Two swinging blades need a carrier that spins under a mower's engine at 3,200 rpm. Their pivots lie 165 from the axis, opposite each other. Each blade hangs on a sleeve with a 15.9 spigot, 2.7 long, entering from below, and an M10 bolt through it. It pulls outward with 4.4 kN, about 9 below the carrier's underside; sleeve, bolt and nut add 1.6 kN, level with that underside. Above, the carrier bears on a flange 80 across with two 8 mm drive pins at radius 30, on the line of the pivots. A washer below has a 24.9 pilot that centres it. It should be flat and balanced, since the engine's bearings carry it. 400 a year.

I cut it from 8 mm S355 plate by laser and drill the holes that matter in a jig, for balance.

The blades' low line of pull governs the thickness. It is about 13 mm under the plate's middle, so 4.4 kN bends the end with some 57 N m, and the sleeve and bolt add 6. Counting only 34 mm of width beside the 16 mm seat, bending and pull together make about 200 MPa, against the 355 at which the steel yields.

The ends have a 25 mm radius. The middle swells to 44 mm, which backs the whole 80 mm flange. Seats 16 across and 3 deep take the spigots, so the 10.2 mm bolt holes carry no side load. The centre hole is 25.1 for the pilot, and the pin holes are 8.2, so the pins drive but don't fight the pilot for position.

The part in FreeCAD (millimetres):

```python
"""Blade carrier."""

import math
import FreeCAD as App
import Part
from FreeCAD import Vector


def polar(radius, angle, about=(0, 0)):
    return Vector(about[0] + radius * math.cos(math.radians(angle)), about[1] + radius * math.sin(math.radians(angle)), 0)


CRANK_D = 25
DOWEL_R = 30
CARRIER_T, CARRIER_R, CARRIER_END_R, CARRIER_PIN_HOLE, BLADE_PIVOT_R = 8, 44, 25, 8.2, 165
PILOT_PLAY = 0.1
BLADE_BOLT_HOLE = 10.2
SEAT_D, SEAT_MOUTH, SEAT_DEPTH = 16, 17, 3  # the sleeve's spigot sits in the carrier and takes the blade's pull off the bolt


def hull(circles):
    """The outline stretched round circles (x, y, r), given anticlockwise."""
    pairs = list(zip(circles, circles[1:] + circles[:1]))
    normals = [math.degrees(math.atan2(b[1] - a[1], b[0] - a[0]) - math.acos((a[2] - b[2]) / math.dist(a[:2], b[:2]))) for a, b in pairs]
    edges = []
    for (a, b), normal, following in zip(pairs, normals, normals[1:] + normals[:1]):
        edges.append(Part.LineSegment(polar(a[2], normal, a), polar(b[2], normal, b)).toShape())
        edges.append(Part.Arc(*[polar(b[2], normal + part * ((following - normal) % 360), b) for part in (0, 0.5, 1)]).toShape())
    return Part.Face(Part.Wire(edges))


carrier = hull([(-BLADE_PIVOT_R, 0, CARRIER_END_R), (0, 0, CARRIER_R), (BLADE_PIVOT_R, 0, CARRIER_END_R), (0, 0, CARRIER_R)]).extrude(Vector(0, 0, CARRIER_T))
carrier = carrier.cut(Part.makeCylinder((CRANK_D + PILOT_PLAY) / 2, CARRIER_T))

seat_profile = Part.makePolygon([
    Vector(0, 0, 0),
    Vector(SEAT_MOUTH / 2, 0, 0),
    Vector(SEAT_D / 2, 0, (SEAT_MOUTH - SEAT_D) / 2),
    Vector(SEAT_D / 2, 0, SEAT_DEPTH),
    Vector(0, 0, SEAT_DEPTH + SEAT_D / 2 / math.tan(math.radians(59))),  # the drill's point
    Vector(0, 0, 0),
])
seat = Part.Face(seat_profile).revolve(Vector(0, 0, 0), Vector(0, 0, 1), 360)

for angle in (0, 180):
    carrier = carrier.cut(Part.makeCylinder(CARRIER_PIN_HOLE / 2, CARRIER_T, polar(DOWEL_R, angle)))
    carrier = carrier.cut(Part.makeCylinder(BLADE_BOLT_HOLE / 2, CARRIER_T, polar(BLADE_PIVOT_R, angle)))
    carrier = carrier.cut(seat.translated(polar(BLADE_PIVOT_R, angle)))

result = carrier
Part.show(result)
```
